A 40 g satellite antenna has to stand upright on one of a drone's fixed arm stubs. Design the piece between stub and mast.

The stub is a level laminate tube, 35 mm outside, with 80 mm of free length. The piece can be slid on from one end before the stub is built in. The mast is a tube, 15 mm outside and 12 inside, 54 long, square to the stub and above it. The antenna's lead is 2.5 mm thick and comes down inside the mast. Its 9 x 7 mm plug is already fitted, and the lead must leave to the side, toward the body.

Expect vibration, spray and the odd knock by hand. The antenna must stand plumb, and is set so at assembly. 200 a year.

A slit ring can be turned and slid until the antenna stands right, and needs no hole in the laminate tube. I print it in PA12: ring, ears, spigot and lead slot come out in one piece, with no tool for 200 a year.

The ring is 16 mm long with a 2.5 mm wall. One M3 screw through the ears closes its 1.6 mm slit. Only friction holds it, so a hard knock may turn it, and it is then set upright again.

A 15 mm neck ends in a shoulder, 29 mm above the stub's axis, where the mast sits. Above that, a spigot of 11.8 mm, 12 long, is glued into the mast's bore. The plug could not pass the spigot's 6 mm bore, so the spigot is open along one side, 3 mm wide: the plug goes through the bare mast first, and the lead is then laid in. Below the shoulder the slot widens to 5 mm, where the lead bends out.

The part in CadQuery (millimetres):

```python
"""Mast clamp. A slit ring on the stub, whose axis is the x axis, with a spigot for the mast."""

import cadquery as cq

STUB_D = 35
GLUE = 0.1                        # play of a bonded seat
BAR_D = 15
BAR_BORE = 12
MAST_FROM = 29
CLEAR = {3: 3.4, 4: 4.5, 5: 5.5, 6: 6.6}


def block(xs, ys, zs):
    return cq.Workplane("XY", origin=(xs[0], ys[0], zs[0])).box(
        xs[1] - xs[0], ys[1] - ys[0], zs[1] - zs[0], centered=False
    )


def peg(at, d, length):
    """An upright cylinder standing on at."""
    return cq.Workplane("XY", origin=at).circle(d / 2).extrude(length)


result = (
    cq.Workplane("YZ", origin=(-8, 0, 0))
    .circle((STUB_D + 5) / 2)
    .extrude(16)
    .union(block((-8, 8), (-28, -17), (-5, 5)))
    .union(peg((0, 0, 17), BAR_D, MAST_FROM - 17))
    .union(peg((0, 0, MAST_FROM), BAR_BORE - 2 * GLUE, 12))
    .cut(cq.Workplane("YZ", origin=(-8, 0, 0)).circle(STUB_D / 2).extrude(16))
    .cut(block((-8, 8), (-28, 0), (-0.8, 0.8)))
    .cut(peg((0, -24, -5), CLEAR[3], 10))
    .cut(peg((0, 0, 20), 6, 30))
    .cut(block((-8, 0), (-2.5, 2.5), (20.2, 27)))  # antenna lead
    .cut(block((-8, 0), (-1.5, 1.5), (27, MAST_FROM + 12)))  # the lead is laid in from the side, once its plug has passed the mast
)
```
